A 528 mm long head plate has to swivel about an upright steel stem. Please design the bearing housing between the two.

With the stem's axis as datum, the plate's flat face is 12 mm behind it. The plate has four countersunk M5 holes, 15 mm to each side of the axis and 14 mm above and below the housing's middle; the plate is 6.35 mm thick. The stem's journal is 14 mm, and runs in two flanged polymer bushes of 14 × 16 × 7 mm, with 22 mm flanges. The housing may be up to 50 mm tall, since the journal is cut to suit. Other parts stand 25 mm from the axis at the side, and a moving rope passes in front, so keep the front slim.

The head swivels 10 degrees each way, until a collar on the stem meets the plate 18 mm to the side of the axis. The collar's middle is 7.5 mm under the housing. A push at its end brings 40 N·m, either tipping or twisting. It works outdoors without grease. 100 a year.

A taller housing eases the bushes in both tipping and twisting. At 44 mm tall, the bushes' bearing lengths are 38 mm apart, so 40 N·m of tipping becomes 1.05 kN on each, or 12.5 MPa over 14 × 6 mm. That is light for a polymer bush.

Twisting loads the lower bush more. At the end of the swivel the collar presses on the plate with 40 N·m / 18 mm = 2.2 kN. It does so 48.5 mm below the upper bush, so the lower one takes 2.2 × 48.5 / 38 = 2.8 kN, or 33 MPa. The head stands still then, and a filled polymer bush bears some 80 MPa at rest.

One 16 mm bore runs right through and takes a bush from each end, which keeps them in line. The front is a 12 mm radius round the bore, so the wall is 4 mm thick and nothing sticks out toward the rope. Behind it, wings widen the housing to 40 mm for the screws and stay 5 mm clear of the parts at the side. The wings are 15 mm deep and tapped right through.

Tipping loads the four M5 screws in shear: each sits 20.5 mm from the middle and takes 490 N. Twisting pulls at them instead: the collar presses 43.5 mm below the upper pair, so the lower two take 2.2 × 43.5 / 28 = 3.4 kN, or 1.7 kN each. A tightened M5 clamps with about 5 kN, so the joint stays shut. The housing is milled from solid 6061-T6 and painted; a casting wouldn't pay at this volume.

The part in CadQuery (millimetres):

```python
"""Swivel housing.

The origin is on the stem's axis, at the housing's lower end; y points back to the plate.
rope_ahead, head_face and housing_z are measured from the rope's axis."""

import math

import cadquery as cq

lead_in = 0.5
swivel_bush_d = 16
rope_ahead = 40
head_face = 52
housing_z, housing_l, housing_half, housing_wing = 39, 44, 20, 3
housing_screws = [(x, housing_z + housing_l / 2 + z) for x in (-15, 15) for z in (-14, 14)]

back = head_face - rope_ahead
corner = math.sqrt(back**2 - housing_wing**2)

housing = (
    cq.Workplane("XY")
    .moveTo(-housing_half, back)
    .lineTo(-housing_half, -housing_wing)
    .lineTo(-corner, -housing_wing)
    .threePointArc((0, -back), (corner, -housing_wing))
    .lineTo(housing_half, -housing_wing)
    .lineTo(housing_half, back)
    .close()
    .extrude(housing_l)
    .edges("|Z")
    .filter(lambda e: e.Center().y < 0 and abs(e.Center().x) < back)
    .fillet(6)
)

# A 90 degree countersink at each end.
for end in (">Z", "<Z"):
    housing = (
        housing.faces(end)
        .workplane(origin=(0, 0, 0))
        .cskHole(swivel_bush_d, swivel_bush_d + lead_in, 90)
    )

housing = (
    housing.copyWorkplane(cq.Workplane("XZ", origin=(0, -back, 0)))
    .pushPoints([(x, z - housing_z) for x, z in housing_screws])
    .hole(5)
)

result = housing
```
